Wanted: the moving plate of two air capacitors that tune a plasma cleaner's 13.56 MHz supply. One plate is to serve both. Dimensions are from the shaft's axis.

- Shaft: 12 mm in diameter, with grooves 0.7 mm wide down to a root of 8 mm. Groove pitch is 3.7 mm in one capacitor and 2 mm in the other.
- Fixed plates: 0.6 mm thick, midway between the moving ones. They fill the space below the axis, from 1 to 31 mm down and out to 30 mm on either side, but for a cut-out of radius 8 mm round the shaft.
- The bars that carry them come within 31.9 mm of the axis and are live.
- Air on each side: 1.25 mm at 2.5 kV peak, or 0.4 mm at 250 V.
- Travel: 180°, from no overlap to full overlap. A stepper turns up to 30 plates and gives 0.13 N m.
- Yearly quantity: 5,520.

A half disc is the natural shape for a travel of 180°: it lies above the fixed plates at one end and between them at the other. In between, the overlap grows almost evenly with the angle, which suits a stepper.

The radius is 30. That uses the full width of the fixed plates and keeps 1.9 from the live bars, more than the 1.25 between plates.

In the middle of the straight edge is a half-round notch of 8.1. It drops over the shaft's 8 mm root from the side. The thickness of 0.6 leaves 0.05 on each side in the groove for solder.

Thirty plates weigh about 0.21 kg, with their centre 13 off the axis: 0.21 × 9.81 × 0.013 = 0.03 N m, well within the motor's 0.13.

The plates are blanked from levelled half-hard C260 strip, as 5,520 a year carry a die. Corners of radius 1 and tumbled edges guard against flashover.

The part in build123d (millimetres):

```python
"""Rotor vane. Origin: on the shaft's axis, in the middle of its thickness."""

from build123d import *

VANE_R = 30
VANE_T = 0.6
VANE_CORNER = 1
VANE_PLAY = 0.1
SHAFT_ROOT = 8

with BuildPart() as vane:
    with BuildSketch() as outline:
        Circle(VANE_R)
        Circle((SHAFT_ROOT + VANE_PLAY) / 2, mode=Mode.SUBTRACT)
        Rectangle(2 * VANE_R, 3 * VANE_R, align=(Align.MAX, Align.CENTER), mode=Mode.SUBTRACT)
        fillet(outline.vertices().group_by(Axis.X)[0], VANE_CORNER)
    extrude(amount=VANE_T / 2, both=True)

result = vane.part
```
